- Grips wet tiles, so that a pool cleaner can climb a wall. Four such rings carry the machine, one on each half roller.
- It sits on a 40 mm PVC tube, between soft sleeves that end 101 and 126 mm from the machine's centre plane.
- The fins of those sleeves are moulded 86 mm across and measure about 87 mm on the tube, and the ring should touch the wall with them.
- On a wall, the pump presses the machine on with 14 N in all, and the rings together must hold well over 2 N of weight. Out of the water and drained, each carries about 27 N.
- It turns at 52 rpm and must not slip on its tube.
- Dealers replace it as it wears: 160,000 a year for new machines.

With so little force pressing it on, grip has to come from the surface. An open-cell foam soaks full, adds no lift, and lays a soft wet face on the tile. At a friction of about 0.7 the four rings hold 10 N, which I'd confirm on real tiles.

The ring is moulded 86 mm across and 25 mm wide, which fills the gap between the sleeves and keeps it from wandering. Stretched onto the tube, it grows to about 88 mm across. The sleeves stretch less, from a bore of 39 mm, and their fins come to about 87 mm, so the ring stands about 0.5 mm proud of them. The foam must be soft enough to give by that 0.5 mm under its 3.5 N share of the pump's press, so that the fins touch the wall too.

It has no key or glue. Its bore is moulded at 36 mm and stretched by 11% onto the tube, so it grips by itself and can still be pulled off when worn. It is foamed to shape in a closed mould parted round its middle. Both outer edges are rounded by 2 mm; sharp foam corners would tear first at tile joints.

The model, in CadQuery:

```python
"""Climbing ring."""

import cadquery as cq

BRUSH_R = 43
TUBE_D = 40
RING_Y0, RING_Y1 = 101, 126
TIGHT_STRETCH = 0.9

result = (
    cq.Workplane("XY", origin=(0, 0, RING_Y0))
    .circle(BRUSH_R)
    .circle(TIGHT_STRETCH * TUBE_D / 2)
    .extrude(RING_Y1 - RING_Y0)
    .edges(cq.selectors.RadiusNthSelector(-1))
    .fillet(2)
)
```
